Five machine hoses feed one dust collector through a manifold. Each hose pushes onto a short port, and this part leads the air from the port into the manifold's end plate.

- End plate: 334 mm across, 2 mm steel. Its outer face and centre are the datum.
- Five ports, evenly spaced round the plate's axis. Each port's axis starts at the datum and leans 60° from the plate's axis.
- Port: steel tube, 101.6 mm outside, 1.2 mm wall, square end.
- The five parts touch each other on planes through the plate's axis, and everything must be airtight under suction.
- Hands and a hose clamp must fit between neighbouring hoses.
- Wood chips pass at about 34 m/s, so no steps that catch them.
- Needed: 1,000 a year.

Five round pipes that start from one centre have to cut into each other. A cone suits this better than a straight pipe: it joins the port at 101.6 mm and widens at 12° a side toward the plate, so the air slows gradually. It also unrolls flat, so it can be laser cut from 1.2 mm steel, rolled in short passes and seam welded. Powder coating waits until the whole manifold is welded, as powder would spoil the welds.

Three flat cuts shape the wide end: one on the plate, and one against each neighbour, 36° to either side. Each is set back 0.05 mm for the weld. The mouth then reaches 133 mm from the centre, well inside the plate's 167 mm radius.

The length is 190 mm along the axis. There the port centres are 2 × 190 × sin 60° × sin 36° = 193 mm apart, which leaves over 90 mm between the ports for a hand and a clamp.

The wall matches the port's, so the inside runs on without a step.

CAD program (CadQuery, mm):

```python
"""Port taper. The origin is the centre of the plate's outer face; z is the port's axis, and the plate's axis leans 60 degrees from it toward -x."""

from math import radians, sin, tan
import cadquery as cq

DUCT_T = 1.2
FIT = 0.05
PORTS = 5
PORT_D = 101.6
PORT_SPLAY = 60
TAPER_L = 190
TAPER_ANGLE = 12


def skin(body, wall):
    """The curved face of a body as sheet with square edges: inside it, or outside if wall is negative."""
    return cq.Workplane(obj=body.faces("%CONE").val().thicken(-wall))


TAPER_R = PORT_D / 2 + TAPER_L * tan(radians(TAPER_ANGLE))
REACH = 2 * TAPER_L

# One port's share of the space around the hub, FIT clear of its walls
half_angle = radians(180 / PORTS)
apex = FIT / sin(half_angle)
half_width = REACH * tan(half_angle)
sector = (
    cq.Workplane("XY", origin=(0, 0, FIT))
    .polyline([(apex, 0), (apex + REACH, -half_width), (apex + REACH, half_width)])
    .close()
    .extrude(REACH)
    .rotate((0, 0, 0), (0, 1, 0), -PORT_SPLAY)
)

taper = cq.Workplane(obj=cq.Solid.makeCone(TAPER_R, PORT_D / 2, TAPER_L)).intersect(sector)

result = skin(taper, DUCT_T)
```
